- A soft pad that grips parts at the end of a robot finger and can be changed when worn.
- The finger offers a flat face 19 mm wide on metal 6 mm thick. A 3.2 mm hole goes through its middle line, 8 mm from the finger's end; the face runs on for 9.5 mm the other way. Two blind holes, 3 mm across and 3 mm deep, lie 6 mm either side of it.
- An M3 × 10 screw comes through from the back of the finger.
- When the gripper is closed, two opposite pads must touch 6 mm in front of their fingers' faces.
- Grip force: 76 N. The pad should also hold small round parts lying either way.
- Used indoors, on clean or lightly oiled parts.
- 3,000 a year.

The pad needs friction, some give and resistance to wear and oil. Moulded TPU offers these and is cheap to replace.

It is 18 × 18 mm, which covers the finger's end with 1 mm to spare, and 6 mm thick, so two pads meet at the middle. At 76 N, the face that remains between the recesses carries less than 0.4 MPa. Two crossed V-grooves, 1 mm deep, seat thin round parts in either direction.

The screw passes 6 mm of finger and leaves 4 mm in the pad. A hexagonal pocket on a 1.6 mm floor takes an M3 nut, 2.4 mm high. The nut ends level with the screw's tip, 2 mm below the gripping face, so metal never touches the part. The nut squeezes that floor against the finger, so no thread has to hold in soft plastic.

Two pegs, 2.8 mm thick and 2.5 mm long, enter the blind holes and keep the pad from turning on its single screw.

The part in CadQuery (millimetres):

```python
"""Fingertip."""

from math import cos, radians
import cadquery as cq

DRAFT = 1.0
NUTS = {2.5: (5, 2), 3: (5.5, 2.4)}  # across flats, height
TIP = (18, 18, 6)
TIP_PEGS, TIP_FLOOR = (-6, 6), 1.6


def pad(length, width, r):
    return cq.Sketch().rect(length, width).vertices().fillet(r)


def nut_diameter(z):
    return 2 * (0.58 * NUTS[3][0] + (z - TIP_FLOOR) / 50)


def make_fingertip():
    length, width, thick = TIP
    outer = (
        cq.Workplane("XY")
        .placeSketch(
            pad(length, width, 2),
            pad(length - thick / 8, width - thick / 8, 2).moved(cq.Location(cq.Vector(0, 0, thick))),
        )
        .loft(ruled=True)
    )
    pegs = (
        cq.Workplane("XY", origin=(0, 0, -2.5))
        .pushPoints([(x, 0) for x in TIP_PEGS])
        .circle(2.8 / 2)
        .extrude(3, taper=-DRAFT)
    )
    room = cq.Workplane("XY", origin=(0, 0, -2)).circle(3.1 / 2).extrude(6)
    nut = (
        cq.Workplane("XY", origin=(0, 0, TIP_FLOOR))
        .polygon(6, nut_diameter(TIP_FLOOR))
        .workplane(offset=thick + 1 - TIP_FLOOR)
        .polygon(6, nut_diameter(thick + 1))
        .loft(ruled=True)
    )
    groove = (
        cq.Workplane("XZ")
        .polyline([(0, thick - 1), (1.5, thick + 0.5), (-1.5, thick + 0.5)])
        .close()
        .extrude(15, both=True)
    )
    return (
        outer.union(pegs)
        .cut(room)
        .cut(nut)
        .cut(groove)
        .cut(groove.rotate((0, 0, 0), (0, 0, 1), 90))
    )


result = make_fingertip()
```
